Design the jaw of a bolt cutter for 7 mm wire of 750 N/mm². Two identical jaws, one turned over, meet edge to edge on the tool's centre line.

Datum: the centre line where it crosses the line of the jaw pivots; y runs toward the tips. This jaw turns on a 9.9 mm bolt at x = 19.5, between plates 8.2 mm apart that reach 11.5 mm ahead of the pivots. A 7.9 mm bolt at (26, -74) drives its tail, inside a fork 8.3 mm wide whose floor is 10 mm from that bolt. A 6 mm roller, 8 mm long, lies at the datum, half in each jaw, and keeps them level.

The cut pushes the edge outward with 25 kN at y = 18. Each jaw rocks open by 13°. Shut, the edges must meet from y = 7 to at least y = 35. Outdoor use; 120,000 a year.

The edge must be hard and the body tough, so the jaw is 42CrMo4, toughened to 42 HRC, with only the edge induction hardened to 56 HRC. It is drop forged with draft from a mid-plane parting, then milled, reamed, ground on the bevels and blackened.

It is 8 mm thick, which leaves 0.2 mm of play between the plates. The tail has a radius of 8.5 mm, to clear the fork's floor at 10 mm. Each edge has two 30° bevels and a 0.3 mm land, so that there is no feather edge to chip.

Behind y = 7 the inner face slopes back, to 1.8 mm at y = -8. Without this, the face would end at y = -6.5, and a jaw turned 13° would cross the centre line there by 1.0 mm and hit its twin.

The pivot hole is 10 mm and sits at x = 19.55. The cut pushes the jaw outward until the hole bears on its bolt, and the 0.05 mm offset keeps that play from parting the edges. The roller's notch is 6.2 mm across.

The model, in OpenSCAD:

```openscad
/*
Jaw. The origin lies on the centre line, 80 mm behind the brief's datum: y here is the brief's y plus 80.
*/

$fn = 96;
eps = 0.01;
ARC_STEP = 1; // degrees between the points of the outline's arcs

PIVOT_X = 19.5; // jaw bolts
PIVOT_Y = 80;
TAIL_X = 26; // tail bolts
TAIL_Y = 6;
PIVOT_D = 10; // reamed holes, and what comes off the shanks
HINGE_D = 8;
PIN_PLAY = 0.1;
TONGUE_T = 8;
DRAFT = 7;
TIP_Y = 119;
TAIL_HOLE = [TAIL_X, TAIL_Y];
TAIL_R = 8.5;
// x, y and radius of each circle; a negative radius is a hollow
JAW_OUTLINE = [
    [TAIL_X, TAIL_Y, TAIL_R],
    [35, 16.5, -5],
    [-13.7, 76.3, 46],
    [3, TIP_Y - 3, 3],
    [1, TIP_Y - 2, 2],
    [1.5, 75.5, 2.5],
    [-1, 68, -5.3]
];
EDGE_LAND = 0.3; // the edges meet on the centre line
BEVEL = 30;
BEVEL_DEEP = 7.5;
HEEL_Y = 87; // the heel stays between the plates when open; behind it the jaws slope apart, so that they can rock
RELIEF_X = 1.8;
RELIEF_Y = 72;
PIVOT_HOLE = [PIVOT_X + PIN_PLAY / 2, PIVOT_Y]; // it lies against its bolt as in the cut, so that the play does not part the edges
RECESS_AT = [20.5, 51];
RECESS_L = 22;
RECESS_W = 10;
RECESS_DEEP = 1;
RECESS_SLOPE = 30;
NOTCH_D = 6.2;

function wrap(angle) = angle - 360 * floor(angle / 360);

// Direction from the centres to the tangent points of two circles.
function tangent_angle(a, b) =
    atan2(b[1] - a[1], b[0] - a[0])
    - acos((a[2] - b[2]) / norm([b[0] - a[0], b[1] - a[1]]));

// A closed ring of these circles and the tangents between them, drawn in by inset, at height z.
function outline(circles, inset, z) = [
    for (i = [0 : len(circles) - 1])
        let (
            n = len(circles),
            c = circles[i],
            start = tangent_angle(circles[(i + n - 1) % n], c),
            end = tangent_angle(c, circles[(i + 1) % n]),
            turn = wrap(end - start) - (c[2] < 0 ? 360 : 0),
            steps = ceil(abs(turn) / ARC_STEP),
            r = c[2] - inset
        )
        for (k = [0 : steps])
            let (t = start + turn * k / steps)
            [c[0] + r * cos(t), c[1] + r * sin(t), z]
];

// The outline, widest at mid-thickness and drafted towards both faces.
module drafted_outline() {
    inset = TONGUE_T / 2 * tan(DRAFT);
    middle = outline(JAW_OUTLINE, 0, 0);
    n = len(middle);
    polyhedron(
        points = concat(
            outline(JAW_OUTLINE, inset, -TONGUE_T / 2),
            middle,
            outline(JAW_OUTLINE, inset, TONGUE_T / 2)
        ),
        faces = concat(
            [[for (i = [0 : n - 1]) i]],
            [[for (i = [n - 1 : -1 : 0]) 2 * n + i]],
            [
                for (ring = [0, n], i = [0 : n - 1])
                    let (a = ring + i, b = ring + (i + 1) % n)
                    each [[a, a + n, b + n], [a, b + n, b]]
            ]
        ),
        convexity = 6
    );
}

module recess() {
    deep = RECESS_DEEP + eps;
    hull()
        for (y = [-1, 1] * (RECESS_L - RECESS_W) / 2)
            translate([RECESS_AT[0], RECESS_AT[1] + y, TONGUE_T / 2 - RECESS_DEEP])
                cylinder(h = deep, r1 = RECESS_W / 2, r2 = RECESS_W / 2 + deep * tan(RECESS_SLOPE));
}

module jaw_forging() {
    difference() {
        drafted_outline();
        for (side = [0, 1])
            mirror([0, 0, side])
                recess();
    }
}

// it runs out at the heel in a round sweep
module bevel() {
    rise = EDGE_LAND / 2 + BEVEL_DEEP * tan(BEVEL);
    deep = BEVEL_DEEP + eps;
    hull()
        for (y = [HEEL_Y, TIP_Y])
            translate([-eps, y, rise])
                rotate([0, 90, 0])
                    cylinder(h = deep, r1 = deep * tan(BEVEL), r2 = 0);
}

module half() {
    translate([0, -1.5 * TIP_Y, -TONGUE_T])
        cube([100, 3 * TIP_Y, 2 * TONGUE_T]);
}

module relief() {
    linear_extrude(2 * TONGUE_T, center = true)
        polygon([[0, HEEL_Y], [-eps, HEEL_Y], [-eps, RELIEF_Y], [RELIEF_X, RELIEF_Y]]);
}

module jaw() {
    difference() {
        intersection() {
            jaw_forging();
            half();
        }
        relief();
        for (side = [0, 1])
            mirror([0, 0, side])
                bevel();
        for (hole = [[PIVOT_HOLE, PIVOT_D], [TAIL_HOLE, HINGE_D], [[0, PIVOT_Y], NOTCH_D]])
            translate(hole[0])
                cylinder(h = 2 * TONGUE_T, d = hole[1], center = true);
    }
}

jaw();
```
